Cover for the upright motor behind each hip of a walking exoskeleton, with a moving rope and sheave above the motor. Datum: motor axis at the motor's foot; x forward, z up.

- Motor: 69 mm diameter, with M3 threads 7.5 mm up at 138° and 222° from forward.
- Sheave over the motor: 33 mm diameter, 12 mm wide, axis across at x = 15. Its centre is adjusted between z = 124 and 131.
- The joint housing's top face lies at z = 0, 40 mm wide, from x = −35 to 47. The cover should close over it.
- A bracket fills the space behind x = −35, 40 mm wide and up to z = 32.
- The motor's heat must escape, but fingers must not reach the rope.
- Lifts off upward for rope inspection.
- 200 a year, indoor use.

Vents all round a closed dome would need several slides in a mould, too much for 200 pieces a year. Printed in PA12 they cost nothing extra.

The shell is 74 mm across with a 2 mm wall. At 152 mm high it has its inside top at 150, which clears the raised sheave's rim at 147.5. The top edge is rounded 20 mm.

Ten rows of slots, 3 mm high at 9 mm pitch and in four banks, let warm air out and keep fingers away. They start at z = 20, above the plain foot, which is 70 mm inside to slip over the motor; only the screw bosses reach further in, to 69.5 mm.

A hollow nose reaches just past x = 47 and covers the front of the housing's top face, but not its corners. The nose narrows from 38 mm to about 20 at its tip, and the shell is round, so all four corners of the face stay bare; no rope passes there. The cover should close over the whole face, so this need is missed: the foot must get a flange 2 mm thick round the outside of shell and nose, 40 mm wide and from x = −34.5 to 47, which covers the corners and stays 0.5 mm off the bracket. At the rear a notch 26.4 mm wide and 32.5 mm high clears the bracket, which then closes it. Two M3 screws hold the cover, each on a small flat boss.

CAD program (FreeCAD, mm):

```python
"""Hip motor cover."""

import math
import FreeCAD as App
import Part
from FreeCAD import Vector

HIP_Y = 220
MOTOR_D = 69
COVER_ANGLES = (42, 138, 222, 318)
COVER_SCREW_Z = 7.5
COVER_D = 74
WALL = 2
HIP_DOME = (152, 20)
VENT_Z, VENT_PITCH, VENT_H, VENTS = 20, 9, 3, 10
NOSE = [(30, 0), (47, 0), (47, 44, 6), (34, 66), (30, 66)]
HALF = 20
HIP_MOTOR = (-125, 93)
ABDUCTION_AT = (HIP_Y, 105)


def sin(degrees):
    return math.sin(math.radians(degrees))


def cos(degrees):
    return math.cos(math.radians(degrees))


def polar(radius, angle):
    return radius * cos(angle), radius * sin(angle)


def outline(corners, upright=False):
    """The face inside the corners, in XY or upright in XZ."""
    points = [Vector(c[0], 0, c[1]) if upright else Vector(c[0], c[1], 0) for c in corners]
    bits = []
    for k, (corner, p) in enumerate(zip(corners, points)):
        if len(corner) < 3 or not corner[2]:
            bits.append((p, None, p))
            continue
        a = (points[k - 1] - p).normalize()
        b = (points[(k + 1) % len(points)] - p).normalize()
        half = math.acos(a.dot(b)) / 2
        reach = corner[2] / math.tan(half)
        middle = p + (a + b).normalize() * (corner[2] / math.sin(half) - corner[2])
        bits.append((p + a * reach, middle, p + b * reach))
    edges = []
    for (start, middle, end), (onward, _, _) in zip(bits, bits[1:] + bits[:1]):
        if middle is not None:
            edges.append(Part.Arc(start, middle, end).toShape())
        if (onward - end).Length > 1e-6:
            edges.append(Part.LineSegment(end, onward).toShape())
    return Part.Face(Part.Wire(edges))


def slab(corners, low, high, upright=False):
    """Extrudes an outline between two heights, along Z or, if upright, along Y."""
    along = Vector(0, 1, 0) if upright else Vector(0, 0, 1)
    return outline(corners, upright).translated(along * low).extrude(along * (high - low))


def turned(profile):
    return outline(profile, upright=True).revolve(Vector(0, 0, 0), Vector(0, 0, 1), 360)


def motor_cover(top, dome):
    r, heights = COVER_D / 2, [VENT_Z + k * VENT_PITCH for k in range(VENTS)]

    nose = slab(NOSE, -HALF + 1, HALF - 1, upright=True)
    nose = nose.common(slab([(28, -19), (40, -19, 3), (47, -11, 3), (47, 11, 3), (40, 19, 3), (28, 19)], 0, top))
    strip = slab([(x + 0.8, *rest) for x, *rest in NOSE], -7, 7, upright=True)  # a raised strip down the nose

    shells = []
    for wall, sunk in ((0, -0.3), (WALL, 0.2)):  # the posts between the vents lie a little below the ribs
        ribs = [(r - wall + step, z + rise) for z in heights for step, rise in ((0, 0), (sunk, 0), (sunk, VENT_H), (0, VENT_H))]
        shells.append(turned([(0, 0), (r - wall, 0), *ribs, (r - wall, top - wall, dome - wall), (0, top - wall)]))
    outside, inside = shells

    cover = nose.fuse(strip).removeSplitter()
    cover = cover.fuse(outside).removeSplitter()
    cover = cover.cut(inside)
    cover = cover.cut(slab([(28, -16), (39, -16), (45, -9.5), (45, 9.5), (39, 16), (28, 16)], 0, 42))

    banks = ((36, 82), (98, 156), (204, 262), (278, 324))
    upper = ((18, 82), (98, 156), (204, 262), (278, 342))
    vents = []
    for z in heights:
        for a, b in (upper if z > NOSE[-1][1] - 2 else banks):
            vents.append(slab([polar(r - 6, a), polar(r + 8, a), polar(r + 8, b), polar(r - 6, b)], z, z + VENT_H))
    cover = cover.cut(vents)

    for angle in COVER_ANGLES[1:3]:
        out = Vector(cos(angle), sin(angle), 0)
        seat = out * (MOTOR_D / 2) + Vector(0, 0, COVER_SCREW_Z)
        cover = cover.fuse(Part.makeCylinder(8 / 2, r + 0.2 - MOTOR_D / 2, seat, out)).removeSplitter()
        cover = cover.cut(Part.makeCylinder(3.4 / 2, r + 1 - MOTOR_D / 2, seat, out))
    return cover.cut(Part.makeCylinder((MOTOR_D + 0.5) / 2, VENT_Z - 2))


notch_top = ABDUCTION_AT[1] + HALF - HIP_MOTOR[1] + 0.5
notch = Part.makeBox(COVER_D - 30, 2 * 13.2, notch_top, Vector(-COVER_D, -13.2, 0))  # the hip bracket closes this notch

result = motor_cover(*HIP_DOME).cut(notch).removeSplitter()
Part.show(result)
```
